Design the swinging arm that carries a robot vacuum's right wheel, its motor and gears. Datum: the pivot axis at the motor's mounting face; give sizes rearward, up and outboard.

- Motor: 24.4 mm across, inboard on the pivot, with a 6.4 mm boss on its face, two M3 holes 17 apart, one above the other.
- Fixed saddle: 28.7 bore, 21.4 to 23.8 inboard.
- Wheel axle: 53 rearward, in two 5 × 11 × 5 bearings at 13 to 8 inboard and 3 inboard to 2 outboard. The hub leaves a 16.2 mm bore round them.
- Gears on 2 mm pins: 24.7 across at 15 rearward, 29.6 across at 33; their hubs start 3.6 and 7.9 outboard. A third, 31.5 across, sits on the axle. A screwed cover closes them at 10.8 outboard and carries the arm's outer journal, 8 mm across, in a second fixed saddle.
- Spring: pulls 11 N rearward, 33 up. Fixed stops meet the arm 23 up.
- Switch lever: 2.3 rearward, 27 up, 1.5 outboard; pressed 3 to 4 mm at the full 30 degree drop, free until 20.

Worst wheel load is 70 N, when set down hard. 50,000 a year.

Bearings, gear pins and pivot have to keep their distances under load, so I mould the arm in one piece from glass-filled PA6.

It is a tapered tray with 1.8 mm walls and a 2 mm floor. The gears clear the wall by at least 0.9 mm. Inboard, a sleeve surrounds the motor, and its 28.4 mm end is the journal in the saddle. A 15.2 mm nose reaches into the hub, and both bearing seats lie along its bore, 10.96 mm for a light press.

An upright lever takes the spring and meets the stops. At 70 N the stop force is (70 × 53 − 11 × 33)/23 = 145 N. The lever is 8 mm wide and 3.5 mm thick. The stop acts 7.5 mm above its root and the spring 17.5 mm, which together give about 34 MPa there, and this material carries that.

A second finger leans 22 degrees forward, so it only reaches the switch near the end of the drop. The mould parts at the tray's rim. Sleeve, nose and pin bosses all lie along the opening direction.

The model, in CadQuery:

```python
"""Right gear case, mirrored from the left one. From the pivot at the motor's face, x runs rearward, y down and z outboard."""

from math import asin, cos, sin
import cadquery as cq

WALL = 2
THIN = 1.8
CORNER_R = 0.9
DRAFT = 0.6
PILOT = 1.7
BOSS = 4.8
PIN_SEAT, PIN_FEET = 1.98, (1, 3.7)  # 2 mm gear pins, each pressed home in a blind hole here; the cover's hole leaves 0.6 for the pin's tolerance
WHEEL_STAGES = [(0.5, 12, 48), (0.6, 12, 48), (0.8, 12, 38)]  # module, pinion, wheel: 50.7:1
GEAR_AT = [sum(m * (a + b) / 2 for m, a, b in WHEEL_STAGES[:k]) for k in range(4)]
ARM = GEAR_AT[-1]
CASE_R, CASE_RIM, CASE_SCREWS = (15.5, 18.8), 10.8, [(-11, 0), (42, 18.8), (42, -18.8)]
SLEEVE_D = 28.4
MOTOR_HOLES = 17
LEVER = 33
LEVER_HALF = 4
DROP_FINGER = 31
DROP_LEAN = 22


def level(z, x=0, y=0):
    return cq.Workplane("XY", origin=(x, y, z))


def hull(r0, r1):
    """The outline that a band takes round the motor's and the arm's circles, at the rim."""
    lean = asin((r1 - r0) / ARM)
    touch = lambda x, r, side: (x - r * sin(lean), side * r * cos(lean))
    return (
        level(CASE_RIM)
        .moveTo(*touch(0, r0, -1))
        .lineTo(*touch(ARM, r1, -1))
        .threePointArc((ARM + r1, 0), touch(ARM, r1, 1))
        .lineTo(*touch(0, r0, 1))
        .threePointArc((-r0, 0), touch(0, r0, -1))
        .close()
    )


def finger(r0, r1, half, depth):
    """A drafted bar from r0 to r1 along the drop finger, down from the rim."""
    return (
        level(CASE_RIM)
        .transformed(rotate=(0, 0, -90 - DROP_LEAN))
        .center((r0 + r1) / 2, 0)
        .rect(r1 - r0, 2 * half)
        .extrude(-depth, taper=DRAFT)
    )


def turned(profile, x=0):
    """A profile of (radius, z) revolved about an upright axis."""
    return cq.Workplane("XZ", origin=(x, 0, 0)).polyline(profile).close().revolve(360, (0, 0), (0, 1))


pins = [(x, 0) for x in GEAR_AT[1:3]]

case = hull(*CASE_R).extrude(-CASE_RIM, taper=DRAFT)
case = case.union(level(CASE_RIM).pushPoints(CASE_SCREWS[1:]).circle(5.2 / 2).extrude(-CASE_RIM, taper=DRAFT))

lever_end = LEVER + 4.5
lever = cq.Sketch().rect(2 * LEVER_HALF, lever_end - 14).vertices().fillet(0.8)
case = case.union(level(CASE_RIM, 0, -(14 + lever_end) / 2).placeSketch(lever).extrude(-3.5, taper=DRAFT))

case = case.union(finger(14, DROP_FINGER, 2.1, CASE_RIM))
case = case.cut(finger(CASE_R[0] + 3.5, DROP_FINGER + 1, 3, CASE_RIM - 3))

# Hollow, with a screw boss left standing at the front
pocket = hull(CASE_R[0] - THIN, CASE_R[1] - THIN).extrude(WALL - CASE_RIM, taper=DRAFT)
boss = level(CASE_RIM, -13).slot2D(4 + BOSS, BOSS).extrude(WALL - CASE_RIM, taper=-DRAFT)
case = case.cut(pocket.cut(boss))

# Sleeve round the motor: its end is the inner journal
case = case.union(
    turned([(12.4, 0), (15.2, 0), (14.95, -21.2), (SLEEVE_D / 2, -21.2), (SLEEVE_D / 2 - 0.03, -24.2), (12.65, -24.2)])
)

# Nose and pin bosses
case = case.union(level(0, ARM).circle(15.2 / 2).extrude(-13, taper=DRAFT))
for (x, y), top in zip(pins, (3.5, 7.8)):
    case = case.union(level(WALL, x, y).circle(5 / 2).extrude(top - WALL, taper=DRAFT))


def is_foot(edge):
    """Inside corners round the floor and the pin bosses, in the sleeve and round the nose."""
    at = edge.Center()
    if abs(at.z - WALL) < 0.01:
        return not (at.x < -8 and abs(at.y) < 3)  # the screw boss stays sharp
    return abs(at.z) < 0.01 and edge.geomType() == "CIRCLE" and 5 < edge.radius() < CASE_R[0] - THIN


case = case.edges().filter(is_foot).fillet(CORNER_R)

# Motor's boss and screws
case = case.cut(level(0).circle(6.6 / 2).extrude(WALL))
case = case.cut(level(0).pushPoints([(0, way * MOTOR_HOLES / 2) for way in (-1, 1)]).circle(3.2 / 2).extrude(WALL))

# Two 685 seats in the nose
case = case.cut(
    turned(
        [(0, -13), (5.7, -13), (5.48, -10.8), (5.48, -8), (4.8, -8), (4.7, -3), (5.48, -3), (5.48, -0.2), (5.7, WALL), (0, WALL)],
        ARM,
    )
)

for (x, y), top, foot in zip(pins, (3.5, 7.8), PIN_FEET):
    case = case.cut(level(top, x, y).circle(PIN_SEAT / 2).extrude(foot - top))

# Deep cored holes for thread-forming screws: PILOT across at 3 mm from the mouth
case = case.cut(level(CASE_RIM).pushPoints(CASE_SCREWS).circle((PILOT + 0.06) / 2).extrude(WALL - CASE_RIM, taper=DRAFT))
case = case.cut(level(0, 0, -LEVER).circle(2.4 / 2).extrude(CASE_RIM))

result = case
```
